A door that carries an overhung sensor swings on two vertical pins. At each hinge this part separates the door's knuckle from the box's knuckle below it.
- Pin: 5 mm diameter, stainless.
- Knuckles: cast aluminium, 12 mm across, with a 3 mm gap between their milled faces.
- Load: the door and what hangs on it weigh 41 N, and someone may pull down with 150 N. One hinge may take it all: 191 N.
- Motion: 100 degrees by hand, a few times a year.
- Outdoors and wet, with no lubrication.
- 300 a year.

This is a small plain bearing that must slide dry, in rain, against aluminium. Acetal does that without grease, hardly swells in water and does not corrode.

The bore is 5.2 mm, free on the 5 mm pin. The height is 2.95 mm, so the ring slips into the 3 mm gap before the pin is driven and lets the door sink by only 0.05 mm. The outside is 9 mm, which keeps it within the 12 mm knuckles. A 0.3 mm chamfer breaks the upper outer edge.

That chamfered end is the smaller face, about 34 mm². With the whole 191 N on one ring the pressure is 5.6 MPa, low for acetal.

Turned from 10 mm bar and parted off, it needs no tool of its own.

The model, in OpenSCAD:

```openscad
// Thrust ring.

$fn = 96;

KNUCKLE_GAP = 3;
PIN_D = 5;
PIN_PLAY = 0.2;
RING_D = 9;
CHAMFER = 0.3;

high = KNUCKLE_GAP - 0.05;

rotate_extrude()
    polygon([
        [(PIN_D + PIN_PLAY) / 2, 0],
        [RING_D / 2, 0],
        [RING_D / 2, high - CHAMFER],
        [RING_D / 2 - CHAMFER, high],
        [(PIN_D + PIN_PLAY) / 2, high]
    ]);
```
